Tools bolt to this plate, which rides up and down on two rails. Datum: centre of the rear face, x along the travel, y across.

- Guide blocks, 44 mm wide, at y = ±53: M5 threads, 6 mm deep, at x = ±18 and 16 mm either side of the block's centre. One block must be held straight.
- Four scrapers at x = ±50, with M5 threads at the same y as the blocks'.
- Nut housing, 52 mm wide, shimmed up to the plate: M5 threads at x = ±12, y = ±20. The nut's flange, at x = -30 to -20, just touches the rear face's plane.
- Tool adapters: M5 threads at x = -30, 0, 30 and y = -65, 0, 65. They need a flat face.

Tool loads are 450 N along the travel, 1,357 N in a stall, and 300 N sideways. Keep it light. 300 a year; chips land on it.

The neighbours nearly fill the face: the blocks' outer edges are 150 mm apart, and the counterbores for the scraper screws reach 55 mm either way along the travel. So the plate is 120 x 150 x 15 mm, milled from 6061-T6 in two set-ups for low weight.

All twenty fixing screws are M5 in counterbores 8.5 mm deep, which keeps the heads 3.5 mm below the tool face. The 6.5 mm left under a head lets a 12 mm screw reach 5.5 mm into a block's 6 mm thread. The outermost counterbores leave 0.8 mm of wall at the edge, and only 0.3 mm at the tool face, where the edge is chamfered. Nine M5 threads take the adapters. If they went right through, a screw that reaches in more than 15 mm would strike the blocks, their end caps or the screw drive behind, so they are blind: 10 mm of thread in a core hole 12.4 mm deep. That leaves 2.6 mm of floor, and still 0.8 mm where the drill's point comes over the relief for the nut's flange. A screw that is too long jams at the end of the thread and leaves the adapter loose, so before the plate is made the drawing must give 9 mm as the limit, which keeps 1 mm for the tolerances of screw, adapter and plate.

On the rear face a rib, 4 mm wide and 2 high, holds one block straight; it clears the nut housing by 1 mm. A relief 0.5 mm deep frees the nut's flange.

The part in CadQuery (millimetres):

```python
"""Carriage plate."""

import cadquery as cq


def grid(dx, dy, x=0, y=0):
    """The four corners of a rectangle dx by dy about (x, y)."""
    return [(x + i * dx / 2, y + j * dy / 2) for i, j in ((-1, -1), (1, -1), (1, 1), (-1, 1))]


def row(pitch, count, y=0):
    """Evenly spaced places along x, centred on x = 0."""
    return [((k - (count - 1) / 2) * pitch, y) for k in range(count)]


EDGE = 0.5  # chamfer round both faces of a plate, and round the rib's face
CORNER = 1  # radius of a plate's corners
PITCH = {3: 0.5, 4: 0.7, 5: 0.8, 6: 1, 8: 1.25}  # ISO coarse threads
CLEAR = {3: 3.4, 4: 4.5, 5: 5.5, 6: 6.6, 8: 9}  # ISO 273 clearance holes
RUN_OUT = 3  # pitches of core hole under a blind thread
COUNTERBORE = {5: 10.4, 6: 10.4, 8: 15}  # one size takes M5 and M6 heads and leaves 0.8 of wall at the carriage's edges
BLOCK_W = 44
BLOCK_ALONG, BLOCK_ACROSS = 36, 32
RIB_W, RIB_H, RIB_SHORT = 4, 2, 10  # under the carriage: one block lies against it, the other floats until tightened
NUT_FLANGE_T = 10
HOUSING_L = 40
HOUSING_ALONG, HOUSING_ACROSS = 24, 40
HOUSING_SCREWS = grid(HOUSING_ALONG, HOUSING_ACROSS)
RELIEF_AT = -(HOUSING_L + NUT_FLANGE_T) / 2  # over the flat of the nut's flange
RELIEF_L, RELIEF_W, RELIEF_R, RELIEF_DEPTH = 18, 34, 5, 0.5
COLUMN_W = 150
Z_RAILS = 106
CARRIAGE_L = 120
CARRIAGE_T, CARRIAGE_SINK = 15, 8.5
TOOL_HOLES = [spot for y in (-65, 0, 65) for spot in row(30, 3, y)]  # M5
TOOL_THREAD = 10  # blind, to keep long screws off the guides and the screw drive; screws may reach in 9
SCRAPERS = 100  # between the carriage's outer rows of screws
SCRAPER_HOLES = [(0, -BLOCK_ACROSS / 2), (0, BLOCK_ACROSS / 2)]


def across(ys, spots):
    """A pattern repeated at each of the places ys across a slide."""
    return [(x, y + v) for y in ys for x, v in spots]


Z_LINES = (-Z_RAILS / 2, Z_RAILS / 2)
Z_BLOCK_SPOTS = across(Z_LINES, [(0, 0)])  # one block on each rail, under the carriage's middle eight screws, 36 x 32
CARRIAGE_SCREWS = [p for x, y in Z_BLOCK_SPOTS for p in grid(BLOCK_ALONG, BLOCK_ACROSS, x, y)]
SCRAPER_SPOTS = across(Z_LINES, row(SCRAPERS, 2))
SCRAPER_SCREWS = [(x + u, y + v) for x, y in SCRAPER_SPOTS for u, v in SCRAPER_HOLES]
Z_RIB = Z_LINES[0] + (BLOCK_W + RIB_W) / 2

plate = (
    cq.Workplane("XY")
    .box(CARRIAGE_L, COLUMN_W, CARRIAGE_T, centered=(True, True, False))
    .edges("|Z")
    .fillet(CORNER)
    .faces("<Z or >Z")
    .edges()
    .chamfer(EDGE)
)

reference_rib = (
    cq.Workplane("XY")
    .box(CARRIAGE_L - RIB_SHORT, RIB_W, RIB_H, centered=(True, True, False))
    .edges("|Z")
    .fillet(CORNER)
    .faces("<Z")
    .edges()
    .chamfer(EDGE)
    .translate((0, Z_RIB, -RIB_H))
)

flange_relief = (
    cq.Workplane("XY")
    .box(RELIEF_L, RELIEF_W, RELIEF_DEPTH, centered=(True, True, False))
    .edges("|Z")
    .fillet(RELIEF_R)
    .translate((RELIEF_AT, 0, 0))
)

carriage = (
    plate.union(reference_rib)
    .cut(flange_relief)
    .faces(">Z")
    .workplane(origin=(0, 0, CARRIAGE_T))
    .pushPoints(CARRIAGE_SCREWS + SCRAPER_SCREWS + HOUSING_SCREWS)
    .cboreHole(CLEAR[5], COUNTERBORE[5], CARRIAGE_SINK)
    .faces(">Z")
    .workplane(origin=(0, 0, CARRIAGE_T))
    .pushPoints(TOOL_HOLES)
    .hole(5, TOOL_THREAD)
    .faces(">Z")
    .workplane(origin=(0, 0, CARRIAGE_T))
    .pushPoints(TOOL_HOLES)
    .hole(5 - PITCH[5], TOOL_THREAD + RUN_OUT * PITCH[5])
)

result = carriage
```
